A glass stopcock key is held in its taper by a soft O-ring, and this nut sets how hard the ring is squeezed.

- Datum: the face that presses the ring.
- O-ring: 8 mm bore, 3 mm cord, pushing back with about 10 N.
- Key's tail: glass, 8 × 1.5 mm round thread with two flats 7 mm apart, reaching 10.5 mm past the datum.
- Tightened and removed with bare, sometimes wet fingers, at about 45 N mm. It must not chip the glass thread.
- Stay within 24 mm across, the width of the barrel's rim.
- Dry side of the stopcock, 15 to 30 °C, with an occasional drip of solution.
- 2,000 a year.

PP is softer than the glass thread, shrugs off drips and can be moulded in one shot on a core that unscrews. At 11 mm high the nut covers the tail's end by 0.5 mm and engages seven turns, ample for 10 N.

It is 19 mm across, so 45 N mm takes about 2.4 N at each finger. Twelve flutes give wet fingers a hold.

A solid nut would have 5.5 mm of plastic round the thread and sink as it cooled. It is cored from the outer end instead, leaving a 2 mm boss round the thread, a 2 mm web behind the ring's face and a rim of about 2 mm. The flutes thin that rim to about 0.8 mm, which finger loads allow.

The outside has 1° of draft and the coring 0.5°. The face stays flat where the O-ring bears, and the flutes lie outside the ring.

The part in build123d (millimetres):

```python
"""Nut."""

from math import radians, tan
from build123d import *

def plain(d, end, start=0):
    """The outline of a cylinder. Outlines are rows of (r, z), or (r, z, corner radius)."""
    return [(d / 2, start), (d / 2, end)]


DRAFT = 1
TAIL_D = 8
NUT_D = 19
NUT_H = 11
NUT_FLUTES = 12
FLUTE_D = 2.4
NUT_BOSS_D, NUT_WEB, NUT_RIM = 12, 2, 2.2


def turned(rows):
    """An outline, closed to the axis and revolved about z."""
    rows = [(0, rows[0][1])] * (rows[0][0] > 0) + rows + [(0, rows[-1][1])] * (rows[-1][0] > 0)
    with BuildPart(mode=Mode.PRIVATE) as body:
        with BuildSketch(Plane.XZ) as half:
            Polygon(*(row[:2] for row in rows), align=None)
            for r, z, radius in (row for row in rows if len(row) == 3):
                fillet(half.vertices().sort_by_distance((r, z))[0], radius)
        revolve(axis=Axis.Z)
    return body.part


def hollow(outer, room, arms=()):
    """A round body, hollowed by its room. Arms are side pieces; the nut has none."""
    with BuildPart(mode=Mode.PRIVATE) as body:
        add([turned(outer), *(place * turned(outline) for place, outline, _ in arms)])
        add([turned(room), *(place * turned(bore) for place, _, bore in arms if bore)], mode=Mode.SUBTRACT)
    return body.part


lean = NUT_H * tan(radians(DRAFT))
with BuildPart() as nut:
    add(hollow([(NUT_D / 2, 0), (NUT_D / 2 - lean, NUT_H, 1.5), (0, NUT_H)], plain(TAIL_D, NUT_H)))
    with BuildSketch(Plane.XY.offset(NUT_H)):  # cored out to even walls
        Circle(NUT_D / 2 - NUT_RIM)
        Circle(NUT_BOSS_D / 2, mode=Mode.SUBTRACT)
    extrude(amount=NUT_WEB - NUT_H, taper=DRAFT / 2, mode=Mode.SUBTRACT)
    fillet(nut.edges().filter_by_position(Axis.Z, NUT_WEB - 0.1, NUT_WEB + 0.1).filter_by(GeomType.CIRCLE), NUT_WEB / 4)
    with PolarLocations(NUT_D / 2, NUT_FLUTES, start_angle=180 / NUT_FLUTES):
        Cone(FLUTE_D / 2, FLUTE_D / 2 + lean, NUT_H, align=(Align.CENTER, Align.CENTER, Align.MIN), mode=Mode.SUBTRACT)

result = nut.part
```
